- Tensions a toothed belt in a robot's wrist by pressing on its back. The pulleys' centres are fixed.
- Datum: the axis of an M6 thread in the housing, and the top of the 16 mm spacer that stands on it.
- Belt: 20 mm wide, its middle 9 mm above the spacer. Its untensioned back runs 11.5 mm from the axis. It must be pushed in by up to 14 mm, which takes up about 2 mm of length.
- The belt runs on the outer rings of two ball bearings 6805 (25 × 37 × 7), side by side.
- On the side away from the belt a wall stands 28.8 mm from the axis.
- Belt pull up to about 650 N. Setting is done from above, with hand tools.
- 800 a year.

A slotted bracket would need room that the housing lacks. A disc that turns on its own screw needs none, and the same screw locks it.

The bearings have a radius of 18.5 mm. With the screw 7 mm off centre, their edge moves from 18.5 − 7 = 11.5 mm, where it just touches the belt, to 25.5 mm: the full 14 mm. That also clears the wall at 28.8 mm. More throw would not fit, since the 6.6 mm screw hole already leaves only 2.2 mm of wall, and the screw's head ends 0.5 mm inside the rim.

The seat is ground to 25.01 mm and 14 mm long for both bearings. A 28 mm flange, 2 mm thick, carries them and centres them on the belt. Opposite the screw a 4 mm hole takes a pin spanner. The piece is turned from C45, drilled in a jig and blackened.

CAD program (FreeCAD, mm):

```python
"""Idler eccentric. The origin lies on the bearings' axis, on the underside that stands on the spacer; the M6 thread's axis is at x = 7."""

import math
import FreeCAD as App
import Part
from FreeCAD import Vector

X, Y, Z, O = Vector(1, 0, 0), Vector(0, 1, 0), Vector(0, 0, 1), Vector(0, 0, 0)

SNUG = 0.01
IDLER = (0, (28, 2), (25 + SNUG, 16))
IDLER_THROW = 7


def turn(profile, axis=Z, at=O):
    """Revolves (radius, height) points about an axis."""
    points = [Vector(r, 0, h) for r, h in profile]
    outline = Part.makePolygon(points + points[:1])
    return Part.Face(outline).revolve(at, axis, 360)


start, (flange_d, flange_top), (seat_d, top) = IDLER
flange_r, seat_r = flange_d / 2, seat_d / 2
edge = 0.5

# A turned body, with every outer edge chamfered
body = turn([
    (flange_r - edge, start), (flange_r, start + edge),
    (flange_r, flange_top - edge), (flange_r - edge, flange_top),
    (seat_r, flange_top),
    (seat_r, top - edge), (seat_r - edge, top),
    (0, top), (0, start),
])

# screw
screw = Part.makeCylinder(6.6 / 2, top, Vector(IDLER_THROW, 0, 0))

# pin spanner: a blind hole with a drilled tip
r, depth = 4 / 2, 6
floor = Vector(-IDLER_THROW, 0, top - depth)
pin = Part.makeCylinder(r, depth, floor)
tip = Part.makeCone(r, 0, r * math.tan(math.radians(31)), floor, -Z)

result = body.cut(screw).cut(pin.fuse(tip)).removeSplitter()
Part.show(result)
```
